We need the feet of an outdoor oil-filled transformer, one under each half of the tank. The unit weighs 1,085 kg filled, so each foot carries 5.3 kN.

Take the tank's centre and the plinth's top as datum.
- The four M16 foundation bolts stand at ±275 mm both along and across the tank. Each foot takes the two at its own end. Their washers are 30 mm across.
- The tank's flat steel underside lies 80 mm above the plinth. It is flat for 392 mm across the tank, and the tank is 416 mm wide there.
- Cooling fins overhang both long sides from 158 mm above the plinth, out to 350 mm from the centre. A spanner must still reach the nuts.

Keep each foot within 700 mm across the tank. It stands in rain and frost for decades. We build 600 transformers a year, so 1,200 feet.

The foot has to bridge 80 mm from plinth to tank and reach bolts that lie 67 mm outside the tank's sides. A steel channel, 80 × 43 × 5 mm, does both. It is folded from 5 mm plate with an inside radius of 5 mm, drilled twice, welded under the tank and painted; the model draws its corners square. The rolled channel of that size will not do: its flanges average 8 mm and slope inside, and its 8 mm root radius reaches 3 mm under the washer. S235 folds well and welds readily to the steel tank.

The web stands upright under the load: 5,322 / (392 × 5) = 2.7 MPa. The load comes in where the bend ends, 7.5 mm off the web's middle, which adds 5,322 × 7.5 / (392 × 5² / 6) = 24 MPa. S235 yields at 235 MPa, so 5 mm is ample.

The channel opens outward, which leaves 70 mm between the flanges for nut and spanner. The web's back is 250 mm from the tank's centre, so the holes lie 25 mm from it. A 30 mm washer then clears the web's inner face by 5 mm, just enough to lie off the bend, and stays 3 mm inside the flange's edge.

The length is 610 mm, 30 mm beyond each hole's centre. The 18 mm holes give an M16 bolt 1 mm of play all round. Cut ends are broken by 0.25 mm so that the paint holds on them. The flanges' long edges are cut from the plate too and must be broken likewise; the model still leaves them sharp.

The model, in build123d:

```python
"""Base channel. x runs across the tank, and y outward from the web's back, which lies 250 mm from the tank's centre; z = 0 is the plinth's top."""

from build123d import *

CHANNEL_H, CHANNEL_W, CHANNEL_T = 80, 43, 5
BASE_L, BASE_WEB_X = 610, 250
BASE_CENTRES, BASE_HOLE = 550, 18
DEBURR = 0.25  # ground by hand, before painting, on the open cut edges of pieces too large to tumble
SIDES = (-1, 1)
ON_BASE = (Align.CENTER, Align.CENTER, Align.MIN)


def outline(*corners, plane=Plane.XZ):
    """A closed outline through (u, v), or (u, v, radius) where the corner is rounded."""
    with BuildSketch(plane) as sketch:
        with BuildLine():
            Polyline(*[corner[:2] for corner in corners], close=True)
        make_face()
        for u, v, radius in (corner for corner in corners if len(corner) == 3):
            fillet(sketch.vertices().sort_by_distance((u, v, 0))[0], radius)
    return sketch.sketch


def barrel(d, z0, z1, mode=Mode.ADD):
    """A round length on the z axis of the piece in hand."""
    with Locations((0, 0, min(z0, z1))):
        Cylinder(d / 2, abs(z1 - z0), align=ON_BASE, mode=mode)


def bore(d, z0, z1):
    barrel(d, z0, z1, Mode.SUBTRACT)


def channel(h, w):
    """A channel's section across x, its back on y = 0 and its lower flange on z = 0."""
    t = CHANNEL_T
    return outline((0, 0), (w, 0), (w, t), (t, t), (t, h - t), (w, h - t), (w, h), (0, h), plane=Plane.YZ)


with BuildPart() as base:
    extrude(channel(CHANNEL_H, CHANNEL_W), BASE_L / 2, both=True)
    chamfer(base.faces().filter_by(Axis.X).edges(), DEBURR)
    with Locations(*[(s * BASE_CENTRES / 2, BASE_CENTRES / 2 - BASE_WEB_X) for s in SIDES]):
        bore(BASE_HOLE, 0, CHANNEL_T)  # M16 foundation bolts on 550 x 550

result = base.part
```
